Between the shoulder and elbow of a robot arm runs a straight link, with the wiring inside. We need 2,500 of these links a year.

Measured from the shoulder-end shoulder:
- The end pieces' shoulders are 273 mm apart and 86 mm across.
- From each shoulder a spigot, 80.9 mm in diameter, reaches 28 mm into the link. The joint is bonded.
- Each spigot has a hole for a 4 mm pin, 15 mm from its shoulder. Both lie on one line along the link.
- Screw washers behind the shoulders leave 94 mm of free diameter.
- Three wires of up to 2.4 mm pass through.
- Worst bending moment: 250 Nm, when a brake catches.
- Under the payload's 31 Nm, the ends may tilt no more than 0.02° to each other.

Stiffness decides the section. A drawn 6061-T6 tube, 86 × 3 mm, tilts by 31,000 × 273 / (69,000 × 674,500) = 0.00018 rad, or 0.01°. It lies flush with the shoulders and clears the washers.

The tube is sawn, and both ends are turned square to 273 mm. A drawn bore is too loose for a controlled glue line, so each end is bored to 81 mm, 29 mm deep. That leaves 0.05 mm of glue all round and 1 mm beyond the spigot. A 0.5 mm chamfer leads the spigot in.

Boring leaves a 2.5 mm wall, the weakest section. At 250 Nm it sees 19 MPa, or about 60 MPa beside the pin hole, which is low for this alloy.

Both pin holes are reamed in one jig, 0.03 mm under size, so the pins press in and keep the two ends in line while the glue cures.

CAD program (build123d, mm):

```python
"""Upper tube."""

import math
from build123d import *

UPPER_ARM = 425
PRESS = 0.015
LEAD, EDGE = 0.5, 0.3  # lead-in chamfer, broken edge
BAND_LAP = 1.2
BAND_PLAY = 0.1
SEAL_W = 4
PRELOAD_H = 0.6
SETTING_T = 0.8
SHIELD_T = 1
WHEEL_T = 1.5
WHEEL_GAP = 1.1
SHIM_T = 0.5
LINING_T = 0.5
PIN_HEAD = 3
VENT_D = 3
VENT_LAP = 0.25
HEAD_L = 12
HEAD_H = 3
HEAD_GAP = 0.5
HEAD_LAP = 4
HUB_H = 6
HUB_STEP = 0.4
GUARD_GAP = 0.6
STANDOFF = 8
BOARD_T = 1.6
WIRE_PLATE_T = 1
PLUG_KINDS = {"port bus": "Bus", "shaft bus": "Bus", "motor encoder": "Signal", "output encoder": "Signal", "brake": "Brake"}


class Module:
    """Levels that follow from a module's sizes."""

    def __init__(self):
        self.seat_z = self.gear_z + self.gear_h
        self.floor_z = self.seat_z + self.bulkhead
        self.shoulder_z = self.rear_z + self.bearing_w + PRELOAD_H
        self.nose_z = self.rear_z - 0.5 - SEAL_W
        self.sleeve_z = self.stator_z + self.stack + 0.5
        self.deck_z = self.sleeve_z + self.end_turn
        self.clip_z = self.sleeve_z + 2
        self.wave_z = self.clip_z + self.clip_t + SETTING_T
        self.wheel_z = self.deck_z + PIN_HEAD + WHEEL_GAP
        self.shield_z = self.wheel_z - LINING_T - SHIM_T - SHIELD_T
        self.flat_z = self.shield_z + SHIELD_T / 2
        self.top_clip_z = self.wheel_z + WHEEL_T + LINING_T + SHIM_T
        self.ring_z = self.top_clip_z + self.clip_t + self.clip_land
        self.shaft_top = self.plate_z - HEAD_H - HEAD_GAP
        self.plate_top = self.plate_z + self.plate_t
        self.disc_z = self.plate_top + HEAD_H + HEAD_GAP
        self.board_z = self.plate_top + STANDOFF
        self.board_top = self.board_z + BOARD_T
        self.wire_plate_z = self.board_top + STANDOFF
        self.cap_boss_z = self.wire_plate_z + WIRE_PLATE_T + self.top_standoff
        self.head_r = self.ring_r - HEAD_LAP + HEAD_L / 2
        self.hub_r = self.bush_r - HUB_STEP
        self.guard_r = self.tooth_r + GUARD_GAP
        self.tube_bore, self.tube_top = self.tube_r - self.tube_wall, self.disc_z + HUB_H
        self.band_r = self.r - self.slide_t - self.band_t
        self.band_z = self.rim_t - BAND_LAP + BAND_PLAY
        self.band_w = self.foot_z + BAND_LAP - BAND_PLAY - self.band_z
        self.vent_r = self.pin_r + (self.pin_d + VENT_D) / 2 - VENT_LAP
        self.port = Plane((self.port_x, 0, self.port_z), (0, 0, 1), (1, 0, 0)).location


class Large(Module):
    name = "Large"
    r, port_z, port_x, foot_z, blend = 59, 70, 66, 8.5, 6
    rim_z, rim_slope, top_z, cap_taper, cap_edge, crown = 109, 23, 145, 2.5, 12, 2
    post_r, posts, dowel_posts = 50, (45, 135, 225, 315), (90, 240)
    rim_t, screw, bolt_r, bolt_length, twist, align_angle = 4, 4, 51.5, 12, 11, 90
    bolts = [group + 30 * k for group in (0, 180) for k in range(-2, 3)]
    slide_t, band_t, band_stretch = 0.8, 1.4, 0.7
    # The inside: size 25 gear, 76 mm motor, 6805 bearings
    wall, bulkhead, pilot_r, neck_r, hub_z, port_floor_r, port_deep, window_r = 3.2, 4.5, 47, 45, -12, 58, 27, 16
    gear_z, gear_h, gear_r, spline_r, spline_h, mesh_r, race_r, roller, brim_t, ring_h = 8, 34, 55, 42.5, 10, 31.4, 44.5, 3, 3.3, 22
    gear_bolt_r, gear_bolts, output_bolt_r, output_bolts, gear_screw, oring, brim_oring = 51, 12, 38.5, 12, 30, (66, 1.5), (92, 1.5)
    bearing, journal_r, bearing_r, bearing_w, inner_ring_r, seal_r, rear_z = 6805, 12.5, 18.5, 7, 14.4, 14, 37.5
    bore_r, cam_r, rotor_seat_r, ring_seat_r, groove_r, clip_t, tube_r, tube_wall = 9.5, 15, 12, 11, 11.45, 1.2, 9, 1.5
    stator_r, stator_z, stack, end_turn, rotor_r, sleeve_r = 38, 53.5, 20, 5, 21.5, 41.5
    pin_r, solenoid_r, pin_angle, plate_z, plate_t, plate_r, ring_r = 43.5, 44.5, 180, 96, 4, 54.2, 22
    lining_r, wave_r, wave_t, wave_newtons, clip_land = 17, 15.5, 0.5, 150, 2
    pin_d, pin_shank, pin_head_d, pin_boss = 6, 18, 14, 10
    teeth, wheel_hub_r, tooth_r, tooth_root, tooth_tip, tooth_blend = 3, 18, 43, 11, 3, 18
    way_r, way_w, wire_d, lane, phase_d, heat_at, top_standoff, bush_r = 48, 13, 2.4, 2.5, 2, (30, 298), 12, 9
    plugs = {"port": (32, 0), "port bus": (25, 0), "shaft": (25, 180), "shaft bus": (18, 180), "wrist": (33, 180), "motor": (34, 270),
             "motor encoder": (38, 110), "output encoder": (38, 72), "brake": (38, 158)}
    plug_kinds = {"port": "Power", "shaft": "Power", "wrist": "Slim", "motor": "Motor", **PLUG_KINDS}
    rated, peak, motor_nm, amps, frame = 108, 150, (1.5, 2.2), 13, 25
    grams = {"spline": 190, "inner": 400, "outer": 440, "flexspline": 110, "cam": 62, "flex bearing": 70, "stator": 560, "rotor": 170, "motor ring": 16,
             "wave washer": 3, "preload spring": 1.2}


LARGE = Large()
UPPER_R, UPPER_WALL, TUBE_COLLAR, TUBE_LAP = 43, 3, 10, 28
UPPER_LENGTH = UPPER_ARM - 2 * (LARGE.port_x + TUBE_COLLAR)
SEAT_CUT, SEAT_SPARE, TUBE_PIN_D, TUBE_PIN_L, TUBE_PIN_AT = 0.5, 1, 4, 6, 15  # the tubes' bored seats and clocking pins
DOWN = (Align.CENTER, Align.CENTER, Align.MAX)
CUT = Mode.SUBTRACT


def chamfered(points):
    """A closed outline of (r, z) corners; a third number is that corner's chamfer."""
    out = []
    for k, (r, z, *size) in enumerate(points):
        for near in (points[k - 1], points[(k + 1) % len(points)]) if size else ():
            part = size[0] / math.hypot(near[0] - r, near[1] - z)
            out.append((r + (near[0] - r) * part, z + (near[1] - z) * part))
        if not size:
            out.append((r, z))
    return out


def section(*points):
    """Half section of a turned piece."""
    with BuildSketch(Plane.XZ) as sketch:
        Polygon(*chamfered(points), align=None)
    return sketch.sketch


def at(r, angle, z=0):
    """A place at a radius and an angle, with its x pointing outward."""
    return Rot(0, 0, angle) * Pos(r, 0, z)


def radial(r, angle, z):
    """A place on a barrel, with its z pointing outward."""
    return at(r, angle, z) * Rot(0, 90, 0)


def drill(places, d, depth=None):
    with Locations(*places):
        Cylinder(d / 2, depth, align=DOWN, mode=CUT) if depth else Hole(d / 2)


def tube_profile(r, wall, length, lap):
    """Both ends are bored, so that the bond line doesn't hang on the drawn tube's tolerance."""
    seat, deep = r - wall + SEAT_CUT, lap + SEAT_SPARE
    return [(r, 0, EDGE), (r, length, EDGE), (seat, length, LEAD), (seat, length - deep), (r - wall, length - deep), (r - wall, deep), (seat, deep), (seat, 0, LEAD)]


def tube_pin_places(r, length):
    """A pin through each lap clocks the end piece while the glue cures, and catches it should the bond fail."""
    return [radial(r, 0, z) for z in (TUBE_PIN_AT, length - TUBE_PIN_AT)]


def tube_pin_holes(places):
    drill([p * Pos(0, 0, 1) for p in places], TUBE_PIN_D - 2 * PRESS, TUBE_PIN_L + 1)


r = UPPER_R
wall = UPPER_WALL
length = UPPER_LENGTH
lap = TUBE_LAP

with BuildPart() as tube:
    revolve(section(*tube_profile(r, wall, length, lap)), Axis.Z)
    tube_pin_holes(tube_pin_places(r, length))

result = tube.part
```
